- Joins table, guide blocks and ball nut inside an axis. Origin: screw axis at the table's middle; x across, y along, z up.
- Two guide blocks, 63 mm wide, tops at z -13.5, centres at y ±110; each has four plain 5.3 mm holes on 53 × 40, for M5 screws from below.
- Table neck, 47 wide, sits at z 26: twelve M6 screws from below at x ±12, y ±26, ±78, ±93; 8 mm dowels at x -16, y ±60.
- Nut: 40 body, 48 long, 62 flange seated at y 221, cut to 48 high and relieved over the rail; six M5 on a 51 circle, at 0, 45, 135, 180, 225 and 315 degrees from x.
- The 25 mm screw runs through; the 20 mm rail's top is at z -23.
- A buffer ring, 37 to 48 across, meets it at y -160.
- Grease arrives at x 19, y -97, 72 and 97. It leaves separately for the blocks (x 22, y ±66) and the nut's flange (x 22, z 11.5).
- Thrust 3,400 N; side force 5,500 N; lift 6,890 N; pitch and yaw 680 N m each, roll 104 N m.
- 1,000 yearly.

At 381 mm long with a bore right through, this suits a hollow extrusion in 6063-T6, milled only where something locates. The die also makes a 3 mm grease duct beside the bore. Four pins pressed in from the side part the duct into three lines.

The section is 66 mm wide at the blocks and narrows to the neck's 47 mm on top. The block seat is one long milled face with a shoulder on each side. Milling it opens the 38 mm bore below by about 27 mm, which costs stiffness, but the screw passes so close over the blocks that no floor fits there.

The last 50 mm keeps its full depth as a boss for the nut, bored 40 mm. Its underside is relieved over the rail, leaving 2 mm of wall and about 1 mm of air. The table's screws sit in deep counterbores reached from the block side.

CAD program (build123d, mm):

```python
"""Carrier. Joins slide (the table), guide blocks and ball nut, which sits in a boss at the far end.
Y counts from the table's middle, Z from the axis's mounting face, 49.5 below the screw axis."""

import math
from build123d import *

LENGTH = 630
AXIS_Z = 49.5
STROKE = 100
REACH = STROKE / 2 + 1  # from mid stroke to either buffer
SLIDE_Y = 312  # mid stroke
BOTH = (-1, 1)
CORE = {3: 2.5, 4: 3.3, 5: 4.2, 6: 5, 8: 6.8, 10: 8.5}
CLEARANCE = {4: 4.5, 5: 5.5, 6: 6.6, 8: 9}
DRILL_POINT, JIG_POINT = 140, 118
LEAD_IN = 0.5
PIN_FIT = 0.02  # a dowel's hole is reamed this much under for a press fit, or over for a slip fit
PIN_LEAD_IN = 0.3
DRIVE_COVER_T, END_COVER_T = 34, 24
END_COVER_Y = LENGTH - END_COVER_T
DIE_R = 0.6
RAIL_W = 20
RAIL_Z = 6
BLOCK_W = 63
BLOCK_H = 30
BLOCK_HOLES = [(x, y) for x in (-26.5, 26.5) for y in (-20, 20)]
BLOCK_Y = 110
BLOCK_SEAT_W = BLOCK_W + 0.1
BLOCK_TOP = RAIL_Z + BLOCK_H
NUT_D = 40
NUT_FLANGE_T = 12
NUT_PCD = 51
RAIL_PASS_W, RAIL_PASS_Z = RAIL_W + 3, RAIL_Z + 21.5  # the nut's flange and its boss are relieved over the rail
NUT_HOLES = [(NUT_PCD / 2 * math.cos(a), NUT_PCD / 2 * math.sin(a)) for a in map(math.radians, (0, 45, 135, 180, 225, 315))]
RETAINER_HUB_H = 52.5
RETAINER_GAP = 0.5  # under the flange of the screw bearing's retainer, which carries the front buffer
RETAINER_Y = DRIVE_COVER_T + RETAINER_GAP
BUFFER_L = 14
BUFFER_POCKET = 4
BUFFER_Y = (RETAINER_Y + RETAINER_HUB_H, END_COVER_Y + BUFFER_POCKET)
NECK_W = 47
NECK_Z = 75.5
SLIDE_SCREWS = [(s * 12, y) for y in (-93, -78, -26, 26, 78, 93) for s in BOTH]  # 6 N m; four stand by each guide block
SLIDE_SCREW_Z, SLIDE_SINK_D = 67.5, 11
SLIDE_PINS = [(-16, s * 60) for s in BOTH]
SLIDE_PIN_D = 8
SLIDE_PIN_HOLE = 9
NIPPLES = (-97, 72, 97)
WAY_D = 2.5
WAY_X = 19
CARRIER_FRONT = BUFFER_Y[0] + BUFFER_L + REACH - SLIDE_Y
CARRIER_BACK = BUFFER_Y[1] - BUFFER_L - REACH - NUT_FLANGE_T - SLIDE_Y
CARRIER_W, CARRIER_BOTTOM, CARRIER_BORE, CARRIER_DATUM_Z = 66, 25.5, 38, 33.5
CARRIER_WAIST_W = 54
CARRIER_FLANK = [(RAIL_PASS_W / 2, RAIL_PASS_Z), (13.5, CARRIER_BOTTOM), (21, CARRIER_BOTTOM), (CARRIER_W / 2, CARRIER_DATUM_Z), (CARRIER_W / 2, 51.5),
                 (CARRIER_WAIST_W / 2, 57.5), (CARRIER_WAIST_W / 2, 66), (NECK_W / 2, 69.5)]
NUT_BOSS_L, NUT_SEAT, RUN_OUT_W = 50, 51, 12
NUT_BOSS_Y = CARRIER_BACK - NUT_BOSS_L
BLOCK_SCREWS = [(x, s * BLOCK_Y + y) for s in BOTH for x, y in BLOCK_HOLES]
CARRIER_THREAD, CARRIER_DRILL = 14, 17
DUCT_D, DUCT_X, DUCT_Z = 3, 22, 61
DUCT_PLUGS, DUCT_PLUG_D, DUCT_PLUG_L = (-104, -58, 58, 86), 5, 8
FEED_LEAN, FEED_L = 10, 14.5  # from the slide's seat down into the duct
FEED_OUT = (math.sin(math.radians(-FEED_LEAN)), 0, math.cos(math.radians(FEED_LEAN)))
O_RING_BORE, O_RING_CORD, O_RING_SINK = 3, 1.5, 1.2  # squeezed 20%
O_RING_D = O_RING_BORE + 2 * O_RING_CORD
FITTING_THREAD = 6
ELBOW_Y = 66
UP = (0, 0, 1)
DOWN = (0, 0, -1)
FRONT = (0, -1, 0)
BACK = (0, 1, 0)
RIGHT = (1, 0, 0)
UNDER = (Align.CENTER, Align.CENTER, Align.MAX)


def facing(way, *points):
    """Places on a face that looks this way."""
    return Locations(*[Plane(p, z_dir=way) for p in points])


def symmetric(half):
    return half + [(-x, z) for x, z in reversed(half)]


def slope(degrees):
    return math.tan(math.radians(degrees))


def bore(d, depth, lead_in=0):
    """A flat-bottomed hole at each current place."""
    Cylinder(d / 2, depth, align=UNDER, mode=Mode.SUBTRACT)
    if lead_in:
        Cone(d / 2, d / 2 + lead_in, lead_in, align=UNDER, mode=Mode.SUBTRACT)


def drill(d, depth, lead_in=0, point=DRILL_POINT):
    """A hole that ends in the drill's point."""
    bore(d, depth, lead_in)
    with Locations((0, 0, -depth)):
        Cone(0, d / 2, d / 2 / slope(point / 2), align=UNDER, mode=Mode.SUBTRACT)


def tap(m, thread, depth, lead_in=0):
    bore(m, thread, lead_in)
    drill(CORE[m], depth)


def seat_outline(width, floor, top, stock=0):
    """A guide's seat between two shoulders with lead-ins."""
    way = math.copysign(1, top - floor)
    return symmetric([(width / 2 - stock, floor + way * stock), (width / 2 - stock, top - way * (LEAD_IN + stock)), (width / 2 + LEAD_IN, top)])


def carrier_section(stock=0):
    """The extruded section, with the grease duct on its right; stock lies on top."""
    with BuildSketch() as section:
        Polygon(*symmetric(CARRIER_FLANK + [(NECK_W / 2, NECK_Z + stock)]), align=None)
        fillet(section.vertices().filter_by_position(Axis.Y, CARRIER_BOTTOM, NECK_Z - 1), DIE_R)
        with Locations((0, AXIS_Z)):
            Circle(CARRIER_BORE / 2, mode=Mode.SUBTRACT)
        with Locations((DUCT_X, DUCT_Z)):
            Circle(DUCT_D / 2, mode=Mode.SUBTRACT)
    return section.sketch


seat_l = NUT_BOSS_Y - CARRIER_FRONT
with BuildPart() as carrier:
    extrude(Plane.XZ.offset(-CARRIER_FRONT) * carrier_section(), CARRIER_BACK - CARRIER_FRONT, dir=BACK)
    with Locations((0, NUT_BOSS_Y, CARRIER_DATUM_Z)):
        Box(CARRIER_W, seat_l, BLOCK_TOP, align=(Align.CENTER, Align.MAX, Align.MAX), mode=Mode.SUBTRACT)
    with BuildSketch(Plane.XZ.offset(-NUT_BOSS_Y)):
        with Locations(((BLOCK_W - BLOCK_SEAT_W) / 2, 0)):
            Polygon(*seat_outline(BLOCK_SEAT_W, BLOCK_TOP, CARRIER_DATUM_Z)[::-1], align=None)
    extrude(amount=seat_l, dir=FRONT, mode=Mode.SUBTRACT)
    with Locations((0, NUT_BOSS_Y, BLOCK_TOP)):
        Box(CARRIER_W, RUN_OUT_W, BLOCK_TOP, align=(Align.CENTER, Align.MAX, Align.MAX), mode=Mode.SUBTRACT)
    with facing(BACK, (0, CARRIER_BACK, AXIS_Z)):
        bore(NUT_D, NUT_SEAT, LEAD_IN)
    with facing(BACK, *[(x, CARRIER_BACK, AXIS_Z + z) for x, z in NUT_HOLES]):
        tap(5, CARRIER_THREAD, CARRIER_DRILL)
    with facing(DOWN, *[(x, y, BLOCK_TOP) for x, y in BLOCK_SCREWS]):
        tap(5, CARRIER_THREAD, CARRIER_DRILL)
    with facing(DOWN, *[(x, y, BLOCK_TOP) for x, y in SLIDE_SCREWS]):
        bore(SLIDE_SINK_D, SLIDE_SCREW_Z - BLOCK_TOP)
        bore(CLEARANCE[6], NECK_Z - BLOCK_TOP)
    with facing(UP, *[(x, y, NECK_Z) for x, y in SLIDE_PINS]):
        drill(SLIDE_PIN_D - PIN_FIT, SLIDE_PIN_HOLE, PIN_LEAD_IN)
    # grease comes in through an O-ring under each nipple, and leaves by two elbows and an O-ring at the nut
    with facing(UP, *[(WAY_X, y, NECK_Z) for y in NIPPLES]):
        bore(O_RING_D, O_RING_SINK)
    with facing(FEED_OUT, *[(WAY_X, y, NECK_Z) for y in NIPPLES]):
        drill(WAY_D, FEED_L, point=JIG_POINT)
    with facing(DOWN, *[(DUCT_X, s * ELBOW_Y, BLOCK_TOP) for s in BOTH]):
        tap(3, FITTING_THREAD, DUCT_Z - BLOCK_TOP - 0.5)
    with facing(BACK, (DUCT_X, CARRIER_BACK, DUCT_Z)):
        bore(O_RING_D, O_RING_SINK)
    with facing(RIGHT, *[(CARRIER_WAIST_W / 2, y, DUCT_Z) for y in DUCT_PLUGS]):
        drill(DUCT_PLUG_D - PIN_FIT, DUCT_PLUG_L, PIN_LEAD_IN, JIG_POINT)

result = carrier.part
```
